Two axial pumps draw from a shared suction box, and this is the wall that they are bolted to. From the wall's middle, the pump axes lie 155 mm to each side. Each pump brings a ring with a 214 mm mouth and 224 mm outside, its outer edge chamfered 0.5 mm, clamped to the wall by four M10 bolts 96 mm across and 96 mm up and down from the axis. They reach 12 mm past the ring's face. Per pump, expect at most 4.7 kN of end force and 80 N m of torque. Side plates stand 600 mm apart, the top sheet lies 119 mm up, and a screen is screwed on 119 mm down with M6 screws in the middle and 270 mm to each side. An M16 air vent must sit high up. Dirty water; 60 a year.

The bolts decide the thickness. They reach 12 mm past the ring, so a 12 mm S235 plate gives them full thread without nuts inside the box, where rags would catch. Each carries at most 4.7 / 4 = 1.2 kN from end force.

The plate is laser-cut to 600 x 238 mm, then tapped, welded into the box and painted. Its two bores are 214 mm, level with the rings' mouths, so the water meets no step, and each ring seats on a land 4.5 mm wide. Above and below each bore 12 mm of plate remains, which the top sheet and the screen's edge back up.

Three M6 holes go up into the lower edge, drilled 17 mm deep. The 16.4 mm vent hole is on the centreline, 24 mm below the top, where air collects between the pumps.

The part in build123d (millimetres):

```python
"""Intake rear wall."""

import math
from build123d import *

PORT_X = 155
PORT_Z = 247
TIE_AT = 96
INLET_D = 214
HUB_D = 90
PUMP_MOTOR_PCD = 125
BOX_X = 300
BOX_H = 238
BOX_T = 12
SCREEN_SCREW_XS = (-270, 0, 270)
BOX_VENT_Z = 342  # lets the air out of the box as the water rises
Y = Vector(0, 1, 0)
SIDES = (1, -1)  # right, left
LOW = (Align.CENTER, Align.CENTER, Align.MIN)
CUT = Mode.SUBTRACT


def rod(start, way, d, length, mode=Mode.ADD):
    """A round boss or hole in the part that is being built."""
    with Locations(Plane(start, z_dir=way)):
        Cylinder(d / 2, length, align=LOW, mode=mode)


def holes(points, d):
    """Round holes in the sketch that is being drawn."""
    with Locations(*points):
        Circle(d / 2, mode=CUT)


def circle_of(count, d, start=0):
    return [(d / 2 * math.cos(a := math.radians(start + 360 * k / count)), d / 2 * math.sin(a)) for k in range(count)]


SCREEN_TAP_DEPTH = 17


def intake_wall_holes(front):
    """Bore for a pump, and the M10 holes round both bores."""
    bolts = circle_of(4, PUMP_MOTOR_PCD, 45) if front else [(x, y) for x in (-TIE_AT, TIE_AT) for y in (-TIE_AT, TIE_AT)]
    return HUB_D if front else INLET_D, [(side * PORT_X + x, y) for side in SIDES for x, y in bolts]


front = False

bore, bolts = intake_wall_holes(front)
with BuildPart() as wall:
    with BuildSketch():
        Rectangle(2 * BOX_X, BOX_H)
        holes([(side * PORT_X, 0) for side in SIDES], bore)
        holes(bolts, 10)  # M10
        if not front:
            holes([(0, BOX_VENT_Z - PORT_Z)], 16.4)
    extrude(amount=BOX_T)
    for x in SCREEN_SCREW_XS:
        rod((x, -BOX_H / 2, BOX_T / 2), Y, 6, SCREEN_TAP_DEPTH - 3, CUT)  # M6
        rod((x, -BOX_H / 2, BOX_T / 2), Y, 5, SCREEN_TAP_DEPTH, CUT)

result = wall.part
```
